We need the main beam of a lifting forearm. Heights are measured from the line through its two upper pivot pins, which are 1480 mm apart.

At each end, two 8 mm side plates carry the pivot; their inner faces are 80 mm apart. They reach 215 mm from the elbow pin and 157 mm from the wrist pin. The lift cylinder pushes on a pad whose upper face is 150 mm below the pin line, with its lugs' pin 610 mm from the elbow.

A 25 mm tie rod runs parallel to the beam, 94 to 108 mm below the pin line as the arm moves. Its end eyes are 50 mm across, and the elbow's eye shifts 54 mm toward the beam as the arm sinks, the wrist's 40 mm as it rises. Keep the beam's top at least 45 mm below the line. Three M4 clips on top hold a hose sleeve, 380, 800 and 1270 mm from the elbow pin. Seen from the elbow, the sleeve runs 21 mm left of the beam's middle, and each clip's screw stands 24 mm to the right of the sleeve.

The wrist end carries 67 kg in all.

A closed section resists bending and twist, and lets the tie rod run inside, where it can't pinch a hand; only its eyes work outside it, and they need covers. I choose S355 hollow section, 100 high, 80 wide and 4 thick. It fits between the side plates, rests on the pad and has its top 50 mm below the pins. The rod keeps about 25 mm of air above and below.

Beyond the cylinder's lugs, 657 N at 870 mm bends it with 572 N m. Its section modulus is about 38,000 mm³, so the stress is 15 MPa.

The tube is sawn to 1290 mm and starts 95 mm from each pin. The elbow's eye comes to 54 + 25 = 79 mm, so it stays 16 mm clear of the end. The wrist's comes to 40 + 25 = 65 mm and stays 30 mm clear.

Left open, both gaps can crush a hand: they open to 110 mm at the elbow and 124 mm at the wrist, and close again as the arm moves. A shorter tube is no cure. To leave a hand 100 mm, it would have to start 54 + 25 + 100 = 179 mm from the elbow pin and 40 + 25 + 100 = 165 mm from the wrist's, where the side plates reach only 157 mm.

So I ask the designer of the plates that hold the eyes' pins for a pleated rubber cover at each gap, at the sides and below, strapped round the beam and fixed at its other end to those plates. It must follow 94 mm of travel beside the eye and 94 × 150 / 108 = 131 mm under the beam. Pleats can't fold from 110 mm into 16, so the elbow's strap sits 40 mm back from the beam's end, and its pleats fold from 150 mm to 56. The wrist's sits 15 mm back, just short of the handle's foot, and its pleats fold from 139 mm to 45. Those are the folds beside the eyes. Under the beam the same fixing would leave the pleats only 35 and 29 mm, so there I ask for it straight below the eyes' pins, 25 mm further back. The pleats then fold from 191 mm to 60 at the elbow, and from 185 mm to 54 at the wrist.

From above, a hand can still reach in between the side plates. I ask their designer for a 2 mm steel sheet at each gap, 79 mm wide and 78 mm long, tacked to both plates, from the beam's top edge up to the pivot's boss. The arm must not be used until the covers and sheets are on. The tube needs no holes for them.

The only other work is three M4 threads in the top wall, tapped after welding. The 4 mm wall gives each more than five turns.

The model, in build123d:

```python
"""Forearm tube. x = 0 is the elbow pin, and z = 0 the tube's middle, 100 mm below the pin line; +y is left, seen from the elbow."""

from build123d import *

FORE_L = 1480
FORE_CLIPS = (380, 800, 1270)
CLIP_REACH = 24
FORE_SLEEVE_Y = 21
FORE_W = 80
FORE_H = 100
FORE_WALL = 4
FORE_R = 8
FORE_START = 95
DOWN = (Align.CENTER, Align.CENTER, Align.MAX)
CUT = Mode.SUBTRACT


def bore(places, d, depth):
    """Flat-ended holes, down from each place."""
    with Locations(*places):
        Cylinder(d / 2, depth, align=DOWN, mode=CUT)


def box_section(plane, w, h, wall, r):
    with BuildSketch(plane, mode=Mode.PRIVATE) as sketch:
        RectangleRounded(w, h, r)
        RectangleRounded(w - 2 * wall, h - 2 * wall, r - wall, mode=CUT)
    return sketch.sketch


with BuildPart() as part:
    extrude(box_section(Plane.YZ.offset(FORE_START), FORE_W, FORE_H, FORE_WALL, FORE_R), amount=FORE_L - 2 * FORE_START)
    bore([Pos(x, FORE_SLEEVE_Y - CLIP_REACH, FORE_H / 2) for x in FORE_CLIPS], 4, FORE_WALL)

result = part.part
```
